Three linear actuators open and close the outlets of a soft-serve freezer. Design the bracket that holds them in front of the freezer's upright front wall, which is 2 mm stainless sheet.

Datum: the wall's front face and its vertical centreline. The actuators stand upright on a level seat 1023 mm above the floor, 107 mm in front of the wall, at -64, 0 and +64 mm. Each has a 42.3 mm square body, a 22 mm round nose that points down through the seat, and four M3 threads on a 31 mm square.

Each pushes or pulls with up to 300 N; assume all three at once. A cover leaves 149 mm in front of the wall, 245 mm to each side, and a height of 1174 mm.

The area below is washed, so expect spray. 300 kiosks a year, one bracket in each.

All three actuators together load the wall with 900 N x 0.107 m = 96 N m. A flat shelf would pass that into thin sheet along a single line. I fold a U from 3 mm stainless 304, with its base as the seat and its two sides standing up 70 mm from the underside.

The sides give the section depth and the weld a tall grip on the wall. With a section modulus of about 8200 mm³, the stress at the root is 96,000 / 8200 = 12 MPa. The seat works much harder, as it bends between the sides. If they alone carry it, 205 mm apart, the moment in the middle is 450 x 102.5 - 300 x 64 = 27,000 N mm. Beside the nose hole the section modulus is (135 - 22) x 3² / 6 = 170 mm³, so the stress is about 160 MPa, against a yield of about 210 MPa. It holds, but with little to spare, so the seat must not be made thinner. How far the seat and the thin wall behind it give is to be tested.

It is 208 mm wide, so the outer motors clear the sides, and 135 mm deep, which leaves 14 mm to the cover. The top stays open for cables and for lifting a motor out.

Laser cutting places the three 22.3 mm nose holes and twelve 3.4 mm screw holes in one run, so the pitch of 64 mm needs no jig. Stainless welds straight to the wall and needs no coat.

CAD program (build123d, mm):

```python
"""Actuator bracket. The wall's front face lies at y = -15 and its centreline at x = 0; z is the height above the floor."""

import math
from build123d import *

NEMA17_BOLTS = 31
NEMA17_PILOT = 22
FREEZER_FRONT = -15
PISTON_Y = -122
PISTON_PITCH = 64
ACTUATOR_Z = 1023
Z = Vector(0, 0, 1)
LOW = (Align.CENTER, Align.CENTER, Align.MIN)
SIDES = (-1, 1)


def level(z):
    return Plane.XY.offset(z)


def facing_front(y):
    """The plane at y: its x and y are X and Z, its normal is -Y."""
    return Plane.XZ.offset(-y)


def grid(w, h, x=0, y=0):
    return [(x + i * w / 2, y + j * h / 2) for i in SIDES for j in SIDES]


def folded(points, t, radius=None):
    """The section of a bent sheet: one skin follows the points, and the metal lies to their left."""
    points, radius = [Vector(p) for p in points], radius or t
    ways = [(b - a).normalized() for a, b in zip(points, points[1:])]
    skins = []
    for shift in (0, t):
        edges, here = [], points[0] + Z.cross(ways[0]) * shift
        for corner, a, b in zip(points[1:], ways, ways[1:]):
            hand = math.copysign(1, a.cross(b).Z)
            r = radius + t * (hand > 0)
            centre = corner - a * r * math.tan(math.radians(a.get_angle(b)) / 2) + Z.cross(a) * r * hand
            start, middle, end = (centre - Z.cross(w) * (r * hand - shift) for w in (a, (a + b).normalized(), b))
            edges += [Edge.make_line(here, start), Edge.make_three_point_arc(start, middle, end)]
            here = end
        skins.append(edges + [Edge.make_line(here, points[-1] + Z.cross(ways[-1]) * shift)])
    ends = [Edge.make_line(p, p + Z.cross(w) * t) for p, w in ((points[0], ways[0]), (points[-1], ways[-1]))]
    return Face(Wire(skins[0] + skins[1] + ends))


def bent_sheet(plane, points, t, length, radius=None):
    """Feature: a bent section drawn on plane and run along its normal."""
    extrude(plane * folded(points, t, radius), amount=length, dir=plane.z_dir)


def bosses(plane, points, d, height, mode=Mode.ADD):
    """Feature: round bosses that rise from plane."""
    with Locations(plane), Locations(*points):
        Cylinder(d / 2, height, align=LOW, mode=mode)


def holes(plane, points, d, depth):
    """Feature: holes that sink into plane."""
    bosses(plane.offset(-depth), points, d, depth, Mode.SUBTRACT)


PISTON_XS = [k * PISTON_PITCH for k in (-1, 0, 1)]

x, z = PISTON_PITCH + 40, ACTUATOR_Z - 3
with BuildPart() as bracket:
    bent_sheet(facing_front(FREEZER_FRONT), [(-x, z + 70), (-x, z), (x, z), (x, z + 70)], 3, FREEZER_FRONT - PISTON_Y + 28)
    holes(level(ACTUATOR_Z), [(x, PISTON_Y) for x in PISTON_XS], NEMA17_PILOT + 0.3, 3)
    holes(level(ACTUATOR_Z), [p for x in PISTON_XS for p in grid(NEMA17_BOLTS, NEMA17_BOLTS, x, PISTON_Y)], 3.4, 3)

result = bracket.part
```
